- Fixed seat of the thread tensioner on a bobbin winder: two discs are pressed against it.
- Mounting plate: 2 mm steel with a 4.5 mm hole. An M4 x 30 screw comes through from behind and also serves as the stud for discs, spring and knurled nut.
- The screw must be clamped to the plate without a nut of its own.
- Datum: the plate's front face at the screw's axis. The screw ends 28 mm in front of it. Discs and spring take 13 mm and the knurled nut 9.2 mm, all of which must fit on it.
- The discs have flat backs, 24 mm across, that need full support.
- The plate's edges are 14 mm to one side and 14 mm below, and a thread guide 7 mm across stands 20.9 mm away.
- Spring load about 8 N, dry, with lint. One per machine, 300 a year.

The seat doubles as the nut that clamps the screw. A plain washer would need a separate nut, and the discs could not lie flat on that.

It is turned from 6061 bar and tapped M4 right through, which at 5 mm thick gives more than one diameter of thread. The spring loads it with only 8 N, so aluminium is enough.

The outside is 26 mm, which stays 1 mm inside the plate's edge and about 4 mm from the thread guide. A 1 mm chamfer takes the sharp front edge away from the thread and leaves a flat of exactly 24 mm, the full width of the disc's back.

With 5 mm of seat, 13 of discs and spring and 9.2 of nut, the stack ends at 27.2 mm, just inside the 28 mm of screw.

CAD program (build123d, mm):

```python
"""Tension base."""

import math
from build123d import *

def polar(r, angle, about=(0, 0)):
    return about[0] + r * math.cos(math.radians(angle)), about[1] + r * math.sin(math.radians(angle))


def heading(a, b):
    return math.degrees(math.atan2(b[1] - a[1], b[0] - a[0]))


def outline(*points):
    """A polygon; a third number rounds that corner."""
    with BuildSketch() as sketch:
        Polygon(*[p[:2] for p in points], align=None)
        for p in points:
            if len(p) == 3 and p[2]:
                fillet(sketch.vertices().sort_by_distance((p[0], p[1], 0))[0], p[2])
    return sketch.sketch


def turned(*points, mode=Mode.ADD):
    """Revolves (diameter, z) points about Z; a third number chamfers that corner."""
    flat, profile = [(p[0] / 2, p[1]) for p in points], []
    for k, p in enumerate(flat):
        beside = (flat[k - 1], flat[(k + 1) % len(flat)])
        profile += [polar(points[k][2], heading(p, q), p) for q in beside] if len(points[k]) == 3 else [p]
    revolve(Plane.XZ * outline(*profile), Axis.Z, mode=mode)


thread = 4

with BuildPart() as base:
    turned((thread, 0), (26, 0), (26, 5, 1), (thread, 5))

result = base.part
```
